A plug-in switch box must be earthed to its busway duct before its live contacts engage, which they do in the last 16 mm of travel. Design the sliding earth contact, 2,000 a year, for dry indoor use. It mounts on the box floor's painted underside with two 3 mm rivets, 20 mm apart along the duct; from the line through them, the duct's bare side stands 9 mm outward, give or take 2.5 mm of play, and runs from 3 to 55 mm below the floor.

The contact has to be a spring and a conductor at once, so it is a leaf of 0.8 mm phosphor bronze, 34 mm wide, laser cut, bent and tinned. With the 1.5 mm floor, its rivets grip 2.3 mm. The floor must be masked from paint under its foot, 34 x 20 mm, or the paint parts the leaf from the box that it is to earth. It hangs 60 mm below the floor. Its belly, 50 mm down, stands about 4.7 mm inside the line of the duct's side.

As a cantilever some 49 mm long it gives about 4 N/mm, so it presses with about 19 N at roughly 260 MPa. With the duct at one end of its play the belly still has about 2.2 mm of bend, and presses with about 9 N; at the other it bends 7.2 mm, and presses with about 29 N at about 400 MPa, which hard-rolled bronze stands. A 1 mm leaf would reach about 500 MPa there.

The 2.2 mm is needed. The leaf's own push drives the box toward that end, and a top bend 1° out, which is usual, moves the belly 0.9 mm. A belly only 2.9 mm inside the line would have 0.4 mm of bend there, or some 3 N from a 1 mm leaf: it could then stand clear of the duct and leave the box unearthed with its live contacts in. This one still keeps 1.3 mm, or about 5 N.

The leaf's top stands 15.5 mm outward of the rivets, so that only the belly presses on the duct. Halfway down, the leaf bends 5/16 as far as at its belly, at most 2.3 mm. With its top 13 mm out it would there run about 0.8 mm into the duct's side, and press near its root instead; as it is, it clears by about 0.4 mm.

The lowest 10 mm flares outward 8.5 mm, so the duct's edge runs onto the slope and doesn't catch the tip. With a flare of 6.5 mm the tip would stand 2 mm further in, and catch on that edge at the far end of the play. Contact starts about 53 mm before home, well ahead of the live parts. Both bends have a 1.6 mm inside radius, twice the thickness.

CAD program (FreeCAD, mm):

```python
"""Earth spring. Wipes a bare strip on the duct's side, 4.7 mm bent, before the stabs reach the bars."""

import FreeCAD as App
import Part
from FreeCAD import Vector
from math import tan

EARTH_RIVETS = [(0, -10), (0, 10)]
LEAF = 0.8


def strip(path, t, width, r):
    """Sheet of thickness t, bent along a middle line in XZ; r: the inside radius of each bend."""
    start, *corners = [Vector(x, -width / 2, z) for x, z in path]
    across = Vector(0, 1, 0)
    low, high = [], []
    sides = [(low, -t / 2), (high, t / 2)]
    for corner, following, inside in zip(corners, corners[1:], r):
        before, after = (corner - start).normalize(), (following - corner).normalize()
        radius = inside + t / 2
        setback = radius * tan(before.getAngle(after) / 2)
        first, last = corner - before * setback, corner + after * setback
        n1, n2 = across.cross(before), across.cross(after)
        n_mid = (n1 + n2).normalize()
        turn = 1 if after.dot(n1) > 0 else -1
        middle = first + (n1 - n_mid) * (turn * radius)
        for side, d in sides:
            side.append(Part.makeLine(start + n1 * d, first + n1 * d))
            side.append(Part.Arc(first + n1 * d, middle + n_mid * d, last + n2 * d).toShape())
        start = last

    end = corners[-1]
    n = across.cross((end - start).normalize())
    for side, d in sides:
        side.append(Part.makeLine(start + n * d, end + n * d))

    # square ends
    head = Part.makeLine(high[0].Vertexes[0].Point, low[0].Vertexes[0].Point)
    tail = Part.makeLine(end - n * (t / 2), end + n * (t / 2))
    profile = Part.Face(Part.Wire(low + [tail] + high[::-1] + [head]))
    return profile.extrude(Vector(0, width, 0))


# the top stands well out, so that the leg clears the duct when fully bent
leaf = strip([(7, -LEAF / 2), (-15.5, -LEAF / 2), (-4.5, -50), (-13, -60)], LEAF, 34, [2 * LEAF] * 2)
for x, y in EARTH_RIVETS:
    leaf = leaf.cut(Part.makeCylinder(3.2 / 2, 2 * LEAF, Vector(x, y, -2 * LEAF)))

result = leaf
Part.show(result)
```
